The head of a wooden robot bank hinges open at the back to swallow coins. This part is its face, and its lower edge is the upper lip. Heights are from the seam where head meets body, x from the middle.
- Body's front wall, directly below: 65 wide, upper edge an arc from 0.3 under the seam at x ±32.5 to 4.5 under it in the middle. Shut, the mouth should look closed, but the lips must not touch.
- Head sides: upright tabs 8.3 × 2.5 at x ±29, height 22, standing 2.3 out from the face's inner side. Each takes a 2.3 tapping screw with a 5 head.
- Head top: underside at height 44, 2.5 thick, slot 12 × 2.7 at x 0. It is screwed down elsewhere.
- Load: its own weight, and a child's hand.
- 50,000 a year.

With a flat shape and hardly any load, laser-cut 2.5 mm plywood is enough, and it matches the body.

The panel is 65 mm wide, like the wall below, and reaches from the seam up to the head top at 44 mm. Its lower edge is an arc that starts at the seam on both sides and dips 4.2 mm in the middle. That runs parallel to the wall's edge with a 0.3 mm gap, which reads as a closed mouth and keeps the lips apart.

Two upright slots, 8.5 × 2.7 mm, take the side tabs. These end 0.2 mm short of the front, so the screw heads press on the face and clamp it. At the top a tab, 11.8 mm wide and 2.3 mm high, locates the face in the head top. It has no slit, because no screw goes there. The four outer corners have a 1 mm radius for small hands.

CAD program (CadQuery, mm):

```python
"""Face panel."""

import cadquery as cq

T = 2.5  # basswood plywood, as sold for model kits
PLAY = 0.2
SLOT_W = T + PLAY
TAB_OUT = T - PLAY  # short of flush, so that the screw bears on the slotted panel
TAB_R = 0.5
LONG_SLOT = 12
SHORT_SLOT = 8.5
CORNER_R = 1
WIDTH = 65
SIDE_X = 29  # middle of the side walls
CHIN = 4.2  # the mouth's curve dips so far
HEAD_H = 44


def tab(at, angle, slot, out=TAB_OUT):
    """A tab on an edge, pointing along angle, for a slot of that length."""
    return (
        cq.Workplane("XY")
        .transformed(offset=(at[0], at[1], 0), rotate=(0, 0, angle))
        .rect(2 * out, slot - PLAY)
        .extrude(T)
        .edges("|Z")
        .fillet(TAB_R)
    )


def mouth_panel(mouth, far):
    """A panel from a straight edge at far to the mouth's curve, whose ends lie at mouth."""
    return (
        cq.Workplane("XY")
        .moveTo(-WIDTH / 2, mouth)
        .lineTo(-WIDTH / 2, far)
        .lineTo(WIDTH / 2, far)
        .lineTo(WIDTH / 2, mouth)
        .threePointArc((0, mouth - CHIN), (-WIDTH / 2, mouth))
        .close()
        .extrude(T)
        .edges("|Z")
        .fillet(CORNER_R)
    )


slots = (
    cq.Workplane("XY")
    .pushPoints([(-SIDE_X, HEAD_H / 2), (SIDE_X, HEAD_H / 2)])
    .rect(SLOT_W, SHORT_SLOT)
    .extrude(T)
)

face = mouth_panel(0, HEAD_H).union(tab((0, HEAD_H), 90, LONG_SLOT)).cut(slots)

result = face
```
